- Job: outdoor insulating cover of the upright rod that works one pole of a 40.5 kV circuit breaker.
- Datum: the flat top of an insulating bell, 72 mm across, fixed on the rod. The cover starts on it.
- Inside: a glass-fibre core of 24 mm diameter. From 307 to 347 mm above the datum the core carries a live steel ferrule of 30 mm diameter, which is to be covered to its top.
- Creepage: 810 mm is needed from live to earthed metal. The bell supplies about 115 mm of it; the cover supplies the rest.
- Motion: it rides 82 mm down and up with the rod, for 3,000 operations. The core carries the drive force.
- Weather: −25 to +40 °C, sun, rain and condensation.
- Quantity: 600 a year.

The cover has to supply at least 695 mm of creepage (810 − 115) on a length of 347 mm, so a plain sleeve would give only half of it. Eight sheds of 90 mm on a skin of 33 mm add about 49 mm each: 347 + 8 × 49 ≈ 740 mm.

I mould it in silicone straight onto the core and ferrule, which are cleaned and primed first so that the silicone bonds to them. That leaves no joint along the core where water could creep in. The skin is 4.5 mm thick over the core and 1.5 mm over the ferrule, so the outside stays one plain cylinder between the sheds.

The sheds stand 44.5 mm apart. Each is 9 mm thick at its root and 3 mm at its tip, and its upper face falls outward by about 9°, so rain runs off. Root and tip are rounded.

The part in CadQuery (millimetres):

```python
"""Rod sheath."""

import cadquery as cq

CORE_D = 24
FERRULE_D = 30
SHEATH_D = 33
ROD_SHEDS, ROD_SHED_D, ROD_SHED_Z, ROD_SHED_PITCH = 8, 90, 1203, 44.5  # with the bell, 850 of creepage when closed: 21 mm/kV
SHEATH_Z = 1195
UPPER_FITTING_Z = 1502
SHEATH_TOP = 1542

skin, tip, ferrule, top = SHEATH_D / 2, ROD_SHED_D / 2, UPPER_FITTING_Z - SHEATH_Z, SHEATH_TOP - SHEATH_Z
profile = [(CORE_D / 2, 0), (skin, 0)]
for k in range(ROD_SHEDS):
    z = ROD_SHED_Z - SHEATH_Z + k * ROD_SHED_PITCH
    profile += [(skin, z - 3), (tip, z - 1.5), (tip, z + 1.5), (skin, z + 6)]
profile += [(skin, top), (FERRULE_D / 2, top), (FERRULE_D / 2, ferrule), (CORE_D / 2, ferrule)]

# shed tips rounded by 1, shed roots by 2
roots = cq.selectors.BoxSelector((skin - 0.1, 1, -1), (skin + 0.1, top - 1, 1))
section = (
    cq.Sketch()
    .polygon(profile + profile[:1])
    .vertices(">X")
    .fillet(1)
    .reset()
    .vertices(roots)
    .fillet(2)
    .reset()
)

result = cq.Workplane("XZ").placeSketch(section).revolve(360, (0, 0, 0), (0, 1, 0))
```
